Design the lower skin for the right half of a drone's tailplane, 24 a year. Ribs and a spar inside carry the bending. The skin takes up to 930 N/m² between ribs at most 390 apart, in sun and rain.

X runs outboard from the aircraft's centre plane, Y aft from the root's leading edge. Span 1,178, chord 378 to 270, tip's leading edge at Y 415. Depth, as Bezier points in per cent of chord: (0,0) (0,3.2) (11,7) (38,6.6) (68,3.6) (100,0). Add to it a taper along the chord, from nothing at the leading edge to 1.14 mm at the trailing edge. The half tilts up 8° and meets its twin on the centre plane.

Leave room for:
- elevator, 1,000 long, nose radius 11.5, hinge line from (182, 335) to (1150, 587)
- servo frame, 68 x 64, corners 4, its rear edge 55.6 ahead of the hinge line, from 178 to 242 along it
- mast head and cables at the root, out to X 14, from Y 88 to 236
- a 3 mm locking pin, pushed in from below at (153.7, 203)

The shape is a shallow shell that opens upward, so it forms over a simple tool. I use vacuum-formed ASA, which weathers well, and rout the openings. Mass this far aft upsets the balance, and the ribs and spar carry the bending, so the wall is only 1 mm.

At the root the edge isn't straight. With the half tilted 8°, a curved surface meets the upright centre plane along a curve, and the skin is trimmed to it.

The elevator's cut-out ends 12 mm ahead of the hinge line, 0.5 mm clear of its nose, and 3 mm past each end. The servo frame's opening leaves 0.1 mm all round, so the frame can be bonded in. The mast head's opening has 3.2 mm corners.

The pin's hole is 8 mm rather than 3. A drift can follow the pin in, and the hole then stays open as a drain.

CAD program (CadQuery, mm):

```python
"""Tail bottom right."""

import math
import cadquery as cq

BOND = 0.1  # glue line
SEAM = 0.16  # glue line between two butting skins
THIN_PLY = 4
TAIL_FOIL = ((0, 0), (0, 3.2), (11, 7), (38, 6.6), (68, 3.6), (100, 0))


class TAIL:
    """A flying surface in its own frame: X along the span, Y aft from the root's leading edge, Z off the chord plane."""

    span = 1178
    root = 378
    tip = 270
    sweep = 415  # how far the tip's leading edge lies aft of the root's
    foil = TAIL_FOIL
    wall = 1
    ribs = (22, 150, 540, 860, 1176)  # X of each rib's middle
    flap = 1000  # length of the control surface
    flap_end = 1150  # X at which its hinge line ends
    horn = 230


TAIL_DIHEDRAL = 8
METAL_RIB = 230
TAIL_JOINERS = {"front": 100, "rear": 203}  # Y in the tailplane
TAIL_PIN, TAIL_DRAIN = (3, 26), 8  # it locks each half on the rear joiner, and goes in by the drain hole in the lower skin
TAIL_PIN_AT = (TAIL.ribs[1] + (THIN_PLY + TAIL_PIN[0]) / 2 + 2 * BOND, TAIL_JOINERS["rear"])
FLAP_CHORD = 88
FLAP_GAP = 2
SKIN_LIP = 12
PUSHROD = 80
SERVO = (42, 20, 40)  # standard servo case
SERVO_FRAME = (-44, 24, -52, 12)
FRAME_CORNER = 4


def bezier(points, t):
    while len(points) > 1:
        points = [[u + (v - u) * t for u, v in zip(a, b)] for a, b in zip(points, points[1:])]
    return points[0]


def blunt(wall):
    """Half the thickness of a trailing edge."""
    return 1.04 * wall + BOND


def lead(x):
    return TAIL.sweep * x / TAIL.span


def chord(x):
    return TAIL.root + (TAIL.tip - TAIL.root) * x / TAIL.span


def foil_point(x, t, inset=0.0):
    """Y and Z of the lower surface at X = x, t from 0 to 1 along its curve.
    inset moves it inward, square to the surface."""

    def at(x, t):
        u, h = bezier(TAIL.foil, t)
        return lead(x) + chord(x) * u / 100, chord(x) * h / 100 + blunt(TAIL.wall) * u / 100

    (y, z), (y1, z1), (y2, z2) = at(x, t), at(x, t + 1e-6), at(x + 1, t)
    length = math.hypot(y1 - y, z1 - z)
    ny, nz = (z - z1) / length, (y1 - y) / length
    lean = ny * (y2 - y) + nz * (z2 - z)
    depth = inset * math.hypot(1, lean)
    return y - ny * depth, -(z - nz * depth)


def foil_z(x, y):
    """Z of the lower surface where its curve passes Y = y."""
    lo, hi = 0, 1
    for _ in range(30):
        t = (lo + hi) / 2
        lo, hi = (t, hi) if foil_point(x, t)[0] < y else (lo, t)
    return foil_point(x, t)[1]


def half_foil(inset, run_out, first=-0.02):
    """The lower side of the tailplane as a solid, or the room inside its skin. It reaches past the chord plane, the ends and the trailing edge."""
    wires = []
    base = 12 + inset
    for x in (-run_out, TAIL.span / 2, TAIL.span + run_out):
        points = [foil_point(x, first + (1.015 - first) * k / 40, inset) for k in range(41)]
        section = (
            cq.Workplane("YZ", origin=(x, 0, 0))
            .spline(points, parameters=list(range(len(points))))
            .lineTo(points[-1][0] + 2, base)
            .lineTo(points[0][0] - 1, base)
            .close()
        )
        wires.append(section.val())
    return cq.Workplane(obj=cq.Solid.makeLoft(wires))


def window(plane, x0, x1, y0, y1, radius):
    """A cutter for an opening with rounded corners."""
    return (
        cq.Workplane(plane)
        .center((x0 + x1) / 2, (y0 + y1) / 2)
        .rect(x1 - x0, y1 - y0)
        .extrude(-160)
        .edges("|Z")
        .fillet(radius)
    )


# The hinge plane starts at the control surface's inner end: X outboard along the hinge line, Y aft
along = cq.Vector(TAIL.span, TAIL.sweep + TAIL.tip - TAIL.root, 0).normalized()
end = cq.Vector(TAIL.flap_end, lead(TAIL.flap_end) + chord(TAIL.flap_end) - FLAP_CHORD / along.x, 0)
hinge = cq.Plane(origin=end - along * TAIL.flap, xDir=along, normal=(0, 0, 1))

# The servo's axis, in line with the horn
a0, a1, s0, s1 = SERVO_FRAME
corners = [hinge.toWorldCoords((TAIL.horn + s, a - PUSHROD)) for a in (a0, a1) for s in (s0, s1)]
seat = math.floor(2 * min(foil_z(p.x, p.y) for p in corners)) / 2 + BOND  # the servo frame's outer face
rise = seat + SERVO[1] / 2
servo = -math.sqrt(PUSHROD**2 - rise**2)

# The tailplane's skins meet on the centre plane: their inner edge, from the leading edge aft
slope = math.tan(math.radians(TAIL_DIHEDRAL))
root_points = [foil_point(0, k / 20, TAIL.wall) for k in range(2, 21)]
root_line = [(z * slope + 0.12, y) for y, z in root_points]
nose = 0.1

# What is kept of the skin, in plan
skin_plan = (
    cq.Workplane("XY", origin=(0, 0, -SEAM / 2))
    .spline([(nose, -20), (nose, TAIL.wall), *root_line])
    .lineTo(TAIL.span, lead(TAIL.span) + chord(TAIL.span))
    .lineTo(TAIL.span, lead(TAIL.span) - 20)
    .close()
    .extrude(-150)
    .cut(window(hinge, -FLAP_GAP - 1, TAIL.flap + FLAP_GAP + 1, -SKIN_LIP, 2 * FLAP_CHORD, 3.2))
    .cut(
        window(
            hinge,
            TAIL.horn + s0 - BOND,
            TAIL.horn + s1 + BOND,
            servo + a0 - BOND,
            servo + a1 + BOND,
            FRAME_CORNER + BOND,
        )
    )
    .cut(window("XY", -20, 14, TAIL_JOINERS["front"] - 12, METAL_RIB + 6, 3.2))
    .cut(cq.Workplane("XY").center(*TAIL_PIN_AT).circle(TAIL_DRAIN / 2).extrude(-160))
)

result = half_foil(0, 12).intersect(skin_plan).cut(half_foil(TAIL.wall, 16))
```
